- Journal for one pivot of the parallel links that carry a stacker's sprung drive wheel.
- Datum: the face of a steel rib, with an M16 thread at the pivot.
- On the rib lie, in order, a 1.5 mm shim, the 4 mm collar of a bronze bush and a 20 mm link arm. The bush has a 28 mm bore.
- A welded bar ties the arm to its twin, which sits the same way outside a second rib. Each keeps the other from sliding off over its screw's head.
- The stack needs 1 mm of end play in all, and must swing 6 degrees each way while the screw is fully tight.
- The M16 screw has a 24 mm head and clamps with 70 kN.
- Radial load: up to 6 kN, in either direction, when the truck starts and brakes.
- Floor dust; greased at assembly.
- Yearly need: 1,600.

A screw alone would either pinch the link or work loose. A sleeve through the bush takes the clamping force, and the link turns on it freely.

Its length follows from the stack: 1.5 + 4 + 20 = 25.5, plus 1 mm of play, makes 26.5 mm. The outside is 27.94, a running fit in the bronze.

The bore is the close choice. An M16 head has a flat face at least 23.2 mm across, and the fillet under it can reach 17.7 mm. The ring between them is 177 mm², or 396 MPa under 70 kN. That is above the 305 or so at which normalised C45 yields, so the bar is bought quenched and tempered, good for 430. The usual 17.5 clearance hole would leave the same ring, but let the sleeve sit 0.75 mm off centre; 16.5 keeps it within 0.25.

That fillet can be 1.2 mm wider than the bore. It would ride on a sharp edge, and the head couldn't sit flat, so both ends of the bore have a 0.6 mm chamfer, to 17.7 mm, and the sleeve fits either way round. With the sleeve the full 0.25 off centre, the largest fillet still touches the chamfer's rim on one side, on a crescent of about 4 mm² that the 70 kN beds in as the screw is tightened. A 0.85 mm chamfer would clear it there too, but would leave a ring of 163 mm² and 430 MPa, all that the steel can bear.

The tight clamp also means the 6 kN is held by friction. With grease on the end faces that is 70 x 0.1 = 7 kN before the sleeve slips on the rib; wiped dry, they hold about 10.5.

At 1,600 a year it suits a bar-fed lathe: turned, drilled, parted and faced to length. The outer edges are chamfered 0.5 mm so that they don't scrape the bush.

The model, in FreeCAD:

```python
"""Link sleeve. The journal of a link's bush; an M16 screw clamps it to its plate with 70 kN, so its C45 is quenched and tempered."""

import FreeCAD as App
import Part
from FreeCAD import Vector

LINK_BUSH = (28, 36, 4)
SLEEVE_LENGTH = 26.5


def turned(profile):
    """Revolves (radius, z) corners about z."""
    points = [Vector(r, 0, z) for r, z in profile]
    face = Part.Face(Part.makePolygon(points + points[:1]))
    return face.revolve(Vector(0, 0, 0), Vector(0, 0, 1), 360)


SLEEVE_OUTSIDE = [(LINK_BUSH[0] / 2 - 0.5, 0), (LINK_BUSH[0] / 2 - 0.03, 0.5), (LINK_BUSH[0] / 2 - 0.03, SLEEVE_LENGTH - 0.5), (LINK_BUSH[0] / 2 - 0.5, SLEEVE_LENGTH)]
SLEEVE_BORE, BORE_CHAMFER = 16.5, 0.6  # the chamfer makes room for the fillet under the screw's head
SLEEVE_INSIDE = [
    (SLEEVE_BORE / 2 + BORE_CHAMFER, 0),
    (SLEEVE_BORE / 2, BORE_CHAMFER),
    (SLEEVE_BORE / 2, SLEEVE_LENGTH - BORE_CHAMFER),
    (SLEEVE_BORE / 2 + BORE_CHAMFER, SLEEVE_LENGTH),
]

result = turned([*SLEEVE_OUTSIDE, *reversed(SLEEVE_INSIDE)])
Part.show(result)
```
